A robot's knee servo travels with the shin, and this part holds it from behind. Measure from the servo's shaft axis and the underside of its flanges.
- Servo body 40.3 x 20 mm, from 10 mm on one side of the shaft to 30.3 mm on the other, 27 mm deep. Four 4.4 mm flange holes, 14.35 mm and 34.65 mm from the shaft on those two sides, each pair 10 mm apart.
- The lead comes out at the shaft end, 24.8 mm down, through a grommet 5 mm wide that stands out 2 mm. Its plug, 2.4 x 7.6 x 14.5 mm, must pass.
- Above the 3 mm flanges lies a 2 mm shin plate, to be clamped together with them.
- In line with the shaft, a headed pin (shank 3.98 x 12 mm, head 6 x 1 mm) runs in a bearing that begins 39.2 mm down.
- Stall torque 1.27 N·m, reversing. 15 N across the pin.
- 900 a year; schools replace the servos themselves.

Torque that reverses would work a servo loose if only screws in 4.4 mm holes held it. So the seat carries two 4.2 mm spigots, corner to corner, that stand in the flange holes and take 25 N each at stall. They also set the shaft over the pin.

The body is a plain U, 20 mm wide and 38 mm deep, with 7 mm walls and a 6 mm base: a shape for three milling set-ups in acetal, with no mould. The gap is 41 mm, with a 0.5 mm lead-in at its mouth. The room is 32 mm deep, which leaves 5 mm under the servo for the pin's head.

The pin is pressed through a 3.85 mm hole from inside until its head stops. A second such hole lies 20.3 mm further along.

A 22 x 9 mm slot in the end wall passes the plug. A groove, 7 mm wide and 3.8 mm deep, leads from the seat to it, so that the grommet slides down with the servo. Four 2.9 x 13 mm tapping screws bite in 2.3 mm pilots, 9 mm deep.

CAD program (FreeCAD, mm):

```python
"""Knee holder."""

import math

import FreeCAD as App
import Part
from FreeCAD import Vector

SERVO_L = 40.3
SERVO_W = 20
SERVO_MID = SERVO_L / 2 - 10  # the shaft lies 10 from one end
FLANGE_HOLE = 4.4
FLANGE_PITCH = (49, 10)
FLANGE_HOLES = [(SERVO_MID + i * FLANGE_PITCH[0] / 2, j * FLANGE_PITCH[1] / 2) for i in (-1, 1) for j in (-1, 1)]
PIN_HOLE = 3.85
KNEE_PINS = (0, 2 * SERVO_MID)  # the pin goes in the hole toward the slot
HOLDER_DEEP, HOLDER_WALL, HOLDER_BASE, HOLDER_GAP = 38, 7, 6, 41
GAP_FROM, GAP_TO = SERVO_MID - HOLDER_GAP / 2, SERVO_MID + HOLDER_GAP / 2
HOLDER_FROM, HOLDER_TO = GAP_FROM - HOLDER_WALL, GAP_TO + HOLDER_WALL
FLOOR_Z = HOLDER_BASE - HOLDER_DEEP  # of the servo's room
SLOT_L, SLOT_W, SLOT_Z = 22, 9, -20  # for the servo's lead
PILOT_D, PILOT_DEEP = 2.3, 9  # for 2.9 mm tapping screws
GROOVE_W, GROOVE_DEEP, GROOVE_L = 7, 3.8, 20  # under the flange: lead and grommet slide down it as the servo goes in
SPIGOT_D, SPIGOT_H = FLANGE_HOLE - 0.2, 2  # two stand in the flange's holes: they line the shaft up with the pin and bear the torque
SPIGOTS = (FLANGE_HOLES[0], FLANGE_HOLES[-1])  # corner to corner; 25 N each at stall, 5 MPa at their roots
SPIGOT_BORE, SPIGOT_RELIEF, DRILL_POINT = 3, 0.5, 140  # the screw passes freely through a spigot, and its thread begins this far below the seat
PLAIN_PILOTS = [hole for hole in FLANGE_HOLES if hole not in SPIGOTS]
LEAD_IN, GAP_LEAD_IN = 0.3, 0.5  # on each spigot, pilot and pin hole, and at the mouth of the servo's room


def slot(length, width):
    """A slot's face in XY, centred, with its length along x."""
    r = width / 2
    c = length / 2 - r
    outline = [
        Part.LineSegment(Vector(-c, -r, 0), Vector(c, -r, 0)),
        Part.Arc(Vector(c, -r, 0), Vector(c + r, 0, 0), Vector(c, r, 0)),
        Part.LineSegment(Vector(c, r, 0), Vector(-c, r, 0)),
        Part.Arc(Vector(-c, r, 0), Vector(-c - r, 0, 0), Vector(-c, -r, 0)),
    ]
    return Part.Face(Part.Wire([line.toShape() for line in outline]))


def countersunk_hole(radius, sink_radius, depth, angle, top):
    """The tool for a countersunk hole that goes down from top."""
    down = Vector(0, 0, -1)
    sink = Part.makeCone(sink_radius, 0, sink_radius / math.tan(math.radians(angle / 2)), top, down)
    return Part.makeCylinder(radius, depth, top, down).fuse(sink)


def spigot():
    body = Part.makeCylinder(SPIGOT_D / 2, SPIGOT_H)
    top = [e for e in body.Edges if e.CenterOfMass.z > SPIGOT_H - 0.01]
    return body.makeChamfer(LEAD_IN, top)


def servo_room():
    """What a holder leaves free for its servo: the gap with its lead-in, and the groove for the lead."""
    y = -SERVO_W / 2
    profile = Part.makePolygon([
        Vector(GAP_FROM, y, FLOOR_Z),
        Vector(GAP_TO, y, FLOOR_Z),
        Vector(GAP_TO, y, -GAP_LEAD_IN),
        Vector(GAP_TO + GAP_LEAD_IN, y, 0),
        Vector(GAP_FROM - GAP_LEAD_IN, y, 0),
        Vector(GAP_FROM, y, -GAP_LEAD_IN),
        Vector(GAP_FROM, y, FLOOR_Z),
    ])
    gap = Part.Face(profile).extrude(Vector(0, SERVO_W, 0))
    groove = slot(2 * GROOVE_DEEP, GROOVE_W).translated(Vector(GAP_FROM, 0, 0)).extrude(Vector(0, 0, -GROOVE_L))
    return gap.fuse(groove)


def seat_features(part, pins):
    """In the holder that is being built: one servo's room, spigots and pilots, and the counter pin's hole in line with its shaft."""
    part = part.cut(servo_room())
    for s, t in SPIGOTS:
        part = part.fuse(spigot().translated(Vector(s, t, 0)))
    for s, t in SPIGOTS:
        seat = Vector(s, t, -SPIGOT_RELIEF)
        part = part.cut(Part.makeCylinder(SPIGOT_BORE / 2, SPIGOT_RELIEF + SPIGOT_H, seat))
        part = part.cut(countersunk_hole(PILOT_D / 2, SPIGOT_BORE / 2, PILOT_DEEP - SPIGOT_RELIEF, DRILL_POINT, seat))
    for s, t in PLAIN_PILOTS:
        part = part.cut(countersunk_hole(PILOT_D / 2, PILOT_D / 2 + LEAD_IN, PILOT_DEEP, 90, Vector(s, t, 0)))
    for s in pins:
        part = part.cut(countersunk_hole(PIN_HOLE / 2, PIN_HOLE / 2 + LEAD_IN, HOLDER_BASE, 90, Vector(s, 0, FLOOR_Z)))
    return part.removeSplitter()


pins = KNEE_PINS

part = Part.makeBox(HOLDER_TO - HOLDER_FROM, SERVO_W, HOLDER_DEEP, Vector(HOLDER_FROM, -SERVO_W / 2, -HOLDER_DEEP))
lead_slot = slot(SLOT_L, SLOT_W)
lead_slot.Placement = App.Placement(Vector(HOLDER_FROM, 0, SLOT_Z), App.Rotation(Vector(0, 1, 0), 90))
part = part.cut(lead_slot.extrude(Vector(HOLDER_WALL, 0, 0)))
part = seat_features(part, pins)

result = part
Part.show(result)
```
